This piece closes the front of a small round cord reel, 34 mm across, and forms half of the cord's outlet; heights z count from the reel's back and the cord leaves toward -y. The rear half offers a flat ring at z 5.25 with a 0.3 mm welding ridge at radius 16.5, and inside it a lip of 32 mm outside diameter up to z 9, with a 5 mm gap at -y; a spool of 29.2 mm ends at z 9 and needs 0.3 mm of end play, and its post ends at z 9.2. The rear half's outlet is a 1.2 mm bore centred on z 5.25, flared with 1.5 mm radii at y -14.7 and -18.5 in an 8.2 mm neck, for a cord that may be tugged with 30 N; a label 30 mm across and 0.15 mm thick must lie flush in front, and 500,000 covers are needed a year.

The welding ridge asks for a plastic that joins well to the rear half, so both are ABS; this one is moulded without slides, parted at the seam. Its ceiling at z 9.3 gives the spool its 0.3 mm and clears the post by 0.1 mm.

The side wall has a 32.1 mm bore, which centres on the lip with 0.05 mm of radial play and leaves about 0.95 mm of wall over the ridge. A key 4.8 mm wide drops into the lip's gap. It turns the cover to the outlet and also forms the roof over the cord's path. The half neck and half bore repeat the rear half's flares, so that the cord meets no sharp edge.

A recess 30.4 mm across and 0.15 mm deep takes the label, with 1.05 mm of plastic behind it. The front edge is rounded to 1.2 mm.

The model, in FreeCAD:

```python
"""Front cover."""

from math import radians, sqrt, tan
import FreeCAD as App
import Part
from FreeCAD import Vector

CASE_R, LABEL_D = 17, 30
CASE_H = 10.5
WALL = 1.2
EDGE_R = 1.2
INSIDE_R = 0.4
BORE_R = 14.9
LABEL_T = 0.15
SEAM, CEILING = CASE_H / 2, CASE_H - WALL
DRAFT = 1  # degrees
NECK_D, NECK_END = 8.2, 18.5
LIP_R = 16
LIP_PLAY = 0.05
KEY_W = 5
PORT_D, PORT_FLARE = 1.2, 1.5
SLOPE = tan(radians(DRAFT))


def tube(outer_r, inner_r, height):
    """A tube that stands on the seam."""
    base = Vector(0, 0, SEAM)
    return Part.makeCylinder(outer_r, height, base).cut(Part.makeCylinder(inner_r, height, base))


def edge_near(shape, point):
    """The edge whose centre is nearest to the point."""
    return min(shape.Edges, key=lambda e: e.CenterOfMass.distanceToPoint(point))


def neck():
    """The upper half of the round neck at the cord's outlet, and the port through it, which is a trumpet at both ends."""
    r, mouth = PORT_D / 2, 0.2 - BORE_R
    rim = r + PORT_FLARE
    bend = PORT_FLARE * (1 - sqrt(0.5))
    centre, axis = Vector(0, 0, SEAM), Vector(0, 1, 0)
    # the upper half of the neck, outside the case wall
    outside = tube(NECK_END + 1, CASE_R - 0.6, CASE_H - SEAM)
    points = [(0, -LIP_R), (0, -NECK_END), (rim, -NECK_END), (NECK_D / 2, 0.1 - NECK_END), (NECK_D / 2, -LIP_R)]
    profile = Part.makePolygon([Vector(x, y, SEAM) for x, y in points + points[:1]])
    boss = Part.Face(profile).revolve(centre, axis, 360)
    boss = boss.makeFillet(0.5, [edge_near(boss, Vector(0, 0.1 - NECK_END, SEAM))])
    boss = boss.common(outside)

    inner_rim = Vector(rim, mouth, SEAM)
    inner_throat = Vector(r, mouth - PORT_FLARE, SEAM)
    outer_throat = Vector(r, PORT_FLARE - NECK_END, SEAM)
    outer_rim = Vector(rim, -NECK_END, SEAM)
    inner_axis = Vector(0, mouth, SEAM)
    outer_axis = Vector(0, -NECK_END - 1, SEAM)
    outer_corner = Vector(rim, -NECK_END - 1, SEAM)
    profile = Part.Wire([
        Part.makeLine(inner_rim, inner_axis),
        Part.makeLine(inner_axis, outer_axis),
        Part.makeLine(outer_axis, outer_corner),
        Part.makeLine(outer_corner, outer_rim),
        Part.Arc(outer_rim, Vector(r + bend, bend - NECK_END, SEAM), outer_throat).toShape(),
        Part.makeLine(outer_throat, inner_throat),
        Part.Arc(inner_throat, Vector(r + bend, mouth - bend, SEAM), inner_rim).toShape(),
    ])
    port = Part.Face(profile).revolve(centre, axis, 360)
    return boss, port


boss, port = neck()
recess_r, seat_r = LABEL_D / 2 + 0.2, LIP_R + LIP_PLAY
points = [(0, CASE_H - LABEL_T), (0, CEILING), (seat_r - 0.04, CEILING), (seat_r, SEAM),
          (CASE_R, SEAM), (CASE_R - SEAM * SLOPE, CASE_H), (recess_r, CASE_H), (recess_r, CASE_H - LABEL_T)]
profile = Part.makePolygon([Vector(x, 0, z) for x, z in points + points[:1]])
cover = Part.Face(profile).revolve(Vector(0, 0, 0), Vector(0, 0, 1), 360)
cover = cover.makeFillet(INSIDE_R, [edge_near(cover, Vector(0, 0, CEILING))])
top_edges = [e for e in cover.Edges if e.BoundBox.ZMin > CASE_H - 0.01]
cover = cover.makeFillet(EDGE_R, [max(top_edges, key=lambda e: e.Length)])

# key, which is also the roof of the port
key_w = KEY_W - 0.2
key = tube(seat_r + 0.1, BORE_R + 0.04, CEILING - SEAM).common(
    Part.makeBox(key_w, 4, CEILING - SEAM, Vector(-key_w / 2, -LIP_R - 2, SEAM))
)

result = cover.fuse(boss).fuse(key).removeSplitter().cut(port).removeSplitter()
Part.show(result)
```
